An electrician who has taken off the panel's cover needs to read the terminal markings, wire sizes and tightening torque on the front of a circuit breaker. The flat front face available for this begins 15.5 mm above the breaker's lower end, at the top of the openings for the terminal screws, and ends at a step 44.5 mm up; a joint between two housing parts crosses it at 38 mm, and narrow upright gaps run 21.2 mm to either side of the middle. The surface is moulded thermoset polyester in 40 °C air, close to live terminals, and 300,000 breakers a year need the information for life.

The information has to stay legible for life, and the carrier sits next to live terminals, so it should not conduct. A self-adhesive polyester film, 0.15 mm thick, meets both needs and is die-cut in one stroke.

The label is 41.4 mm wide. The whole face between the two upright gaps measures 42.4 mm, but a label of that width leaves nothing for placing it: any shift to one side carries an edge across a gap. At 41.4 mm there is 0.5 mm to spare on each side.

It is 24.5 mm high and starts at 16 mm, 0.5 mm above the top edge of the screw openings. If it started right at that edge, any shift down would carry it over the openings, which must stay clear for the screwdriver. Its upper edge comes to 40.5 mm, 2.5 mm past the joint in the housing. Had it stopped at 38 mm, the edge would lie on the joint, with nothing firm behind it to stick to. The step is still 4 mm away, so the label stays flat and there is some tolerance upward in placing it.

The corners are rounded to 1.5 mm, because sharp ones lift first.

The model, in build123d:

```python
"""Wiring label.

The origin is on the adhesive side, 0.5 mm below the middle of the lower edge. It lies level with the top of the
screw openings, 15.5 mm above the breaker's lower end.
Y points up the breaker and Z out of its front face.
"""

from build123d import *

PITCH = 25.4
HALF = PITCH / 2
ROOM = 8.5
MODULE_X = HALF + ROOM
LABEL_T = 0.15
LABEL_H = 24.5
SPARE = 0.5  # for placing the label, at each side and below


def rect(u0, u1, v0, v1):
    return [(u0, v0), (u1, v0), (u1, v1), (u0, v1)]


def outline(points, radius=0):
    """A polygon with rounded corners; a third number gives a corner its own radius."""
    with BuildSketch() as sketch:
        Polygon(*[p[:2] for p in points], align=None)
        for u, v, *own in points:
            if r := (own or [radius])[0]:
                fillet(sketch.vertices().sort_by_distance((u, v))[0], r)
    return sketch.face()


def straight(face, start, end, mode=Mode.ADD, plane=Plane.XY):
    extrude(plane.offset(start) * face, end - start, mode=mode)


width = 2 * (MODULE_X - SPARE)
height = LABEL_H
radius = 1.5

with BuildPart() as label:
    straight(outline(rect(-width / 2, width / 2, SPARE, SPARE + height), radius), 0, LABEL_T)

result = label.part
```
